- Passes a servo's torque from its steel shaft to a sheet-metal bracket: 11.8 N·m at stall, reversing.
- Datum: the shaft's shoulder; heights outwards.
- Shaft end: 17 mm round with four flats, 13.03 mm across, from height 0 to 3.9.
- Bracket: inner face at height 4, its end rounded to 36 mm. Eight M3 screws on a 26 mm circle, in line with the flats and the corners between them, reach down to height 0.5.
- A 16.8 mm cap, screwed to the shaft, holds the disc down.
- The servo's case lies 2 mm below the shoulder.
- 1,000 a year; dry rooms, handled by students.

Free play is unwelcome in a joint that reverses, so the disc is pressed on the flats: its broached square measures 13 mm against 13.03 mm on the shaft. At stall the pressure peaks near 76 MPa towards the edges of the flats, well within 7075-T6. This alloy also gives strong threads for little weight.

The disc is 4 mm thick. It stands 0.1 mm above the shaft's end, so the cap clamps the disc and not the shaft. The bracket screws get 3.5 mm of thread and each carries 11.8 / (8 × 0.013) = 113 N.

An outside diameter of 35 mm leaves 3 mm of metal beyond the threads and stays just inside the bracket's rounded end. Between the square's corners and the nearest threads 2.3 mm remain. The disc is turned, then broached, and its holes are drilled in a jig. The rims are rounded 0.5 mm for the hand.

The part in build123d (millimetres):

```python
"""Output disc."""

from math import cos, radians, sin
from build123d import *

SQUARE = 13
DISC_T = 4
DISC_D = 35
DISC_CIRCLE, DISC_HOLES = 26, 8
EDGE = 0.5


def ring(diameter, count, start=0):
    """Places on a circle."""
    return [(diameter / 2 * cos(radians(start + k * 360 / count)),
             diameter / 2 * sin(radians(start + k * 360 / count))) for k in range(count)]


with BuildPart() as part:
    Cylinder(DISC_D / 2, DISC_T, align=(Align.CENTER, Align.CENTER, Align.MIN))
    fillet(part.edges().filter_by(GeomType.CIRCLE), EDGE)
    with BuildSketch():
        Rectangle(SQUARE, SQUARE)
    extrude(amount=DISC_T, mode=Mode.SUBTRACT)
    with Locations(*[(u, v, DISC_T) for u, v in ring(DISC_CIRCLE, DISC_HOLES)]):
        Hole(3 / 2)

result = part.part
```
